- One hook that holds two drop doors shut at the rear of a drone's cargo box, and lets both go together.
- Datum: a horizontal pivot on the rear wall, a 6 mm shoulder screw with 6 mm of shoulder.
- Rollers, one on each door: 12 mm across, axes parallel to the pivot, 32.9 mm below it and 9.5 mm to either side.
- Under them the door bars pass 51.9 mm below the pivot.
- In the hook's plane stand the servo's posts, 17 mm wide, 10.3 to 18 mm below the pivot and 30.3 to 38 mm above it; guard posts 8 mm across, 22.5 mm below and 43 mm above; and a door switch to either side, 15 to 25 mm below the pivot and reaching 38.9 mm from it.
- Servo horn: two 4.1 mm pins, 12 and 22 mm from the pivot, 83° from straight down when shut. It turns 60° to open.
- Load: 735 N down, shared by the rollers. It must not turn the hook, even without power.
- Doors pushed shut by hand may hang 4 mm low.
- Open air, wet and dusty. 60 a year.

The load must not turn the hook, so the face under the rollers is an arc about the pivot. Every roller force then points through the pivot. Pushed home, the rollers reach 40.2 mm from it; the face has a 41 mm radius, which leaves 0.8 mm of play.

The face ends at 21°, beyond the far roller at 16°. From there a ramp opens to 48.5 mm at the tip. As the hook closes, the ramp gathers doors that hang low and draws them up.

The hook is a C, so its back bends. The worst place is beside the spoke, where 735 N acts at about 49 mm. There the back is 17 mm deep and 5 mm thick, which gives about 150 MPa of bending. The curve raises that by an eighth at the inner edge, and the direct pull adds 9: about 178 MPa, against some 205 for stainless 304. Toward the tip the bending fades and the back tapers, which also clears the door bars.

It is laser-cut from sheet; the pivot hole is then reamed and the drive holes drilled.

CAD program (build123d, mm):

```python
"""Door hook. Shut. Drawn lying flat, from its pivot: y is up, and z runs along the pivot, away from the wall. Its face is concentric with the pivot, so the doors' weight cannot turn it; its back deepens with the bending, to hold half the cargo at 5 g."""

import math
from build123d import *

HOOK_IN = 41
HOOK_OUT = 50
HOOK_BACK = 58
HOOK_T = 5
HOOK_HUB_R = 9
HOOK_HEEL = -83
HOOK_FACE, HOOK_TIP, HOOK_LEAD = 21, 38, 7.5    # degrees where its face ends and its tip; the ramp between them draws the doors up
HOOK_PIN_R = (12, 22)
HOOK_PIN_HOLE = 4.2
UP = (0, 0, 1)
DOWN = (0, 0, -1)
UNDER = (Align.CENTER, Align.CENTER, Align.MAX)
CUT = Mode.SUBTRACT


def polar(r, degrees):
    return r * math.cos(math.radians(degrees)), r * math.sin(math.radians(degrees))


def turned(point, degrees):
    """A point turned about z; whatever follows x and y stays."""
    c, s = polar(1, degrees)
    return point[0] * c - point[1] * s, point[0] * s + point[1] * c, *point[2:]


def level(points, z):
    return [(x, y, z) for x, y in points]


def profile(points, plane=Plane.XY):
    """A closed outline. (u, v) is a corner, (u, v, r) a rounded corner and (u, v, "arc") the middle of an arc."""
    spots, nodes = [Vector(p[0], p[1]) for p in points], []
    for k, (p, here) in enumerate(zip(points, spots)):
        if len(p) == 2 or p[2] == "arc":
            nodes.append((here, len(p) == 3))
            continue
        back, ahead = (spots[k - 1] - here).normalized(), (spots[(k + 1) % len(spots)] - here).normalized()
        half = math.acos(back.dot(ahead)) / 2
        run, sink = p[2] / math.tan(half), p[2] / math.sin(half) - p[2]
        nodes += [(here + back * run, False), (here + (back + ahead).normalized() * sink, True), (here + ahead * run, False)]
    with BuildSketch(plane) as sketch:
        with BuildLine():
            for k, (here, middle) in enumerate(nodes):
                ahead, ahead_middle = nodes[(k + 1) % len(nodes)]
                if middle:
                    ThreePointArc(nodes[k - 1][0], here, ahead)
                elif not ahead_middle and (ahead - here).length > 1e-6:
                    Line(here, ahead)
        make_face()
    return sketch.sketch


def at(point, way=DOWN):
    """The place of a screw or a drill at point, heading that way."""
    return Plane(point, z_dir=-Vector(way)).location


def holes(d, depth, points, way=DOWN, point=False, lead=0):
    """Holes from the points; a blind one ends in the 140 degree point of its drill."""
    places = [at(p, way) for p in points]
    with Locations(*places):
        Cylinder(d / 2, depth, align=UNDER, mode=CUT)
        if lead:
            Cone(d / 2, d / 2 + lead, lead, align=UNDER, mode=CUT)
    if point:
        with Locations(*[p * Pos(0, 0, -depth) for p in places]):
            Cone(0, d / 2, d / 2 * math.tan(math.radians(20)), align=UNDER, mode=CUT)


def hanging(r, degrees):
    """A point so many degrees from straight down."""
    return polar(r, degrees - 90)


HOOK_PINS = [hanging(r, HOOK_HEEL) for r in HOOK_PIN_R]

spine = lambda along, aside: turned((aside, -along), HOOK_HEEL)
outline = [hanging(HOOK_IN + HOOK_LEAD, HOOK_TIP), (*hanging(HOOK_IN + HOOK_LEAD / 2, (HOOK_FACE + HOOK_TIP) / 2), "arc"), hanging(HOOK_IN, HOOK_FACE),
           (*hanging(HOOK_IN, -20), "arc"), hanging(HOOK_IN, HOOK_HEEL + 22),
           (*spine(HOOK_IN - 0.5, HOOK_HUB_R - 2), 5), spine(0, HOOK_HUB_R), (*spine(-HOOK_HUB_R, 0), "arc"), spine(0, -HOOK_HUB_R),
           (*spine(HOOK_BACK, -HOOK_HUB_R), 8), hanging(HOOK_BACK, HOOK_HEEL + 5), (*hanging(HOOK_BACK - 2.5, -45), "arc"), hanging(HOOK_OUT, -8), (*hanging(HOOK_OUT, 10), "arc"),
           hanging(HOOK_OUT, HOOK_TIP)]
with BuildPart() as hook:
    extrude(profile(outline), HOOK_T, dir=UP)
    holes(6, HOOK_T, [(0, 0, HOOK_T)])
    holes(HOOK_PIN_HOLE, HOOK_T, level(HOOK_PINS, HOOK_T))

result = hook.part
```
